Two of a 615 g quadcopter's four rotors turn anticlockwise, seen from above, and need this propeller. Each must lift 1.5 N at 6,300 rpm for about 0.018 N m, and 4.1 N at 0.05 N m and up to 11,000 rpm.

It sits on a motor bell 23 mm across, the datum for heights. A 5 mm boss, 3.5 high and 4 across two flats, drives it; an M2.5 x 6 screw with a 5 mm head, 2.1 high, goes into the boss. The next rotor's axis is 197 mm away.

For transport a rigid keeper rests on the hub at height 8.3. Its finger runs down 6.55 mm from the axis and hooks 0.4 inward below height 2.9; on the other side its skirt, at radius 11 to 13, begins 4.7 mm off the blades' centreline. The blades are then stowed in line with the body. The other two rotors turn clockwise on the same boss, and take this propeller's mirror image. Owners replace it themselves; 40,000 a year.

The neighbour's axis at 197 mm allows a diameter of 189, and a large disc lifts for the least power. Two rigid blades stow in line. At 62 mm radius the blade rises 3.7 mm over a 15.9 mm chord, a pitch of about 90 mm.

At full speed a 2.3 g blade, centred at 45 mm, pulls 137 N on a root of some 14 mm²: 10 MPa. Lift bends the root with about 28 more. Moulded PA6 with 30% glass carries that with a wide margin and is stiff enough to hold its pitch. The blade thins from 2.6 mm at the hub to 1 at the tip, with edges of 0.85 that still fill.

The hub is 13 mm across and 8.3 high, and tapers below 2.9 so the keeper's hook has an edge to catch. Its pocket fits the boss's flats with 0.15 mm of play, and the screw's head lies sunk on a 1.9 mm floor. Near the hub the blades stay within 4.3 mm of their centreline, clear of the skirt.

This propeller's mirror image fits the same boss. On the wrong motor it thrusts downward, and the quadcopter tips over at take-off. So both blades carry a letter A, 5 mm high, and an arrow for the turn, 5 long, on their upper face, raised 0.2 at 25 mm radius. The arms' designer is asked for the same letter, 5 mm high, on top of this propeller's two arms, just short of the motor. Mirrored, the arrow still shows the right turn, but an A still reads A, so a B of the same size is asked of the designers of the clockwise propeller and its two arms. The A tells an owner where the propeller belongs only once those letters are there.

The model, in FreeCAD:

```python
"""Propeller A."""

import FreeCAD as App
import Part
from FreeCAD import Vector

RUNNING = 0.15
DRIVE_D, DRIVE_FLATS, DRIVE_H = 5, 4, 3.5  # two flats drive the propeller, so its screw carries no torque
BLADE = [(4, 3.2, 6.1, -3.2, 4.7, 2.6), (13, 4.2, 6.5, -4.3, 3.5, 2.2), (21, 6.3, 6.8, -9, 1.4, 1.9), (30, 8, 6.9, -11.6, 0.5, 1.7), (45, 8.5, 7, -10.8, 1.6, 1.5),
         (62, 7.5, 7.1, -8.4, 3.4, 1.3), (80, 5.8, 7.1, -5.8, 5.2, 1.15), (90, 4.2, 7, -4.2, 6, 1.05), (94.5, 0.6, 6.8, -2.8, 6.4, 1)]
BLADE_EDGE, CAMBER = 0.85, 0.03  # edges thick enough to fill
HUB_D, HUB_CONE, HUB_WAIST, HUB_H, HUB_SEAT = 13, 2.9, 5.4, 8.3, 5.6
MARK_X, MARK_H = 25, 0.2  # the radius at which the blade's letter and arrow lie, and how far they are raised


def turned(profile):
    """Feature: a profile of (radius, height) revolved about the z axis."""
    points = [Vector(0, r, z) for r, z in profile]
    section = Part.Face(Part.makePolygon(points + points[:1]))
    return section.revolve(Vector(0, 0, 0), Vector(0, 0, 1), 360)


def along(rows, x):
    """The row at x, on a smooth curve through the rows."""
    k = max(0, min(sum(row[0] <= x for row in rows) - 1, len(rows) - 2))
    slope = lambda n, i: (rows[min(n + 1, len(rows) - 1)][i] - rows[max(n - 1, 0)][i]) / (rows[min(n + 1, len(rows) - 1)][0] - rows[max(n - 1, 0)][0])
    step = rows[k + 1][0] - rows[k][0]
    t = (x - rows[k][0]) / step
    return [(1 + 2 * t) * (1 - t) ** 2 * rows[k][i] + t * (1 - t) ** 2 * step * slope(k, i) + t * t * (3 - 2 * t) * rows[k + 1][i] + t * t * (t - 1) * step * slope(k + 1, i) for i in range(len(rows[0]))]


def blade_section(r):
    """Points along the blade's mean line at radius r, from the leading edge, each with half the thickness there."""
    _, y0, z0, y1, z1, thick = along(BLADE, r)
    shares = [k / 6 for k in range(7)]
    fullness = (0, 0.86, 1, 0.93, 0.72, 0.42, 0)
    return [(Vector(r, y0 + (y1 - y0) * s, z0 + (z1 - z0) * s + 4 * CAMBER * (y0 - y1) * s * (1 - s)), (BLADE_EDGE + (thick - BLADE_EDGE) * f) / 2) for s, f in zip(shares, fullness)]


def blade_stations():
    return [BLADE[0][0] + (BLADE[-1][0] - BLADE[0][0]) * k / 22 for k in range(23)]


def spline(points):
    curve = Part.BSplineCurve()
    curve.interpolate(Points=points, Parameters=[float(k) for k in range(len(points))])
    return curve.toShape()


def blade_mark():
    """Feature: the letter A and the arrow for the turn, upright columns that read from the blade's tip. The mirror image needs a B."""
    letter = [(-2.5, -0.5), (-2.5, 0.5), (2.5, 2.5), (2.5, 1.6), (1.4, 1.16), (1.4, -1.16), (2.5, -1.6), (2.5, -2.5)]
    eye = [(-1.5, 0), (0.6, 0.84), (0.6, -0.84)]
    arrow = [(0, 2.5), (1.9, 0.3), (0.45, 0.3), (0.45, -2.5), (-0.45, -2.5), (-0.45, 0.3), (-1.9, 0.3)]
    columns = []
    for corners, y in ((letter, -4), (eye, -4), (arrow, 2)):
        points = [Vector(MARK_X + u, y + v, 0) for u, v in corners]
        columns.append(Part.Face(Part.makePolygon(points + points[:1])).extrude(Vector(0, 0, HUB_H)))
    return columns[0].cut(columns[1]).fuse(columns[2])


def make_propeller_a():
    """Turns anticlockwise, seen from above."""
    sections = []
    for r in blade_stations():
        back, face = ([p + Vector(0, 0, way * half) for p, half in blade_section(r)] for way in (1, -1))
        sections.append(Part.Wire([
            spline(back),
            Part.LineSegment(back[-1], face[-1]).toShape(),
            spline(face[::-1]),
            Part.LineSegment(face[0], back[0]).toShape(),
        ]))
    blade = Part.makeLoft(sections, True, False, False, 8)
    # Cut to a raised copy of the blade, the mark follows its upper face
    mark = blade_mark().common(blade.translated(Vector(0, 0, MARK_H)))
    blade = blade.fuse(mark)

    radius = HUB_D / 2
    hub = turned([(0, 0), (4.5, 0), (4.6, 1), (radius - 0.06, HUB_CONE), (radius, HUB_WAIST), (radius - 0.06, HUB_H - 0.9), (radius - 1.2, HUB_H), (0, HUB_H)])
    propeller = hub.fuse(blade).fuse(blade.rotated(Vector(0, 0, 0), Vector(0, 0, 1), 180))

    bore, lead, depth = (DRIVE_D + RUNNING) / 2, 0.3, DRIVE_H + 0.2
    width = DRIVE_FLATS + RUNNING
    drive = turned([(0, 0), (bore + lead, 0), (bore, lead), (bore, depth), (0, depth)])
    drive = drive.common(Part.makeBox(8, width, depth, Vector(-4, -width / 2, 0)))
    screw = turned([(0, DRIVE_H), (1.4, DRIVE_H), (1.4, HUB_SEAT), (2.75, HUB_SEAT), (2.85, HUB_H), (0, HUB_H)])
    return propeller.cut(drive).cut(screw)


result = make_propeller_a()
Part.show(result)
```
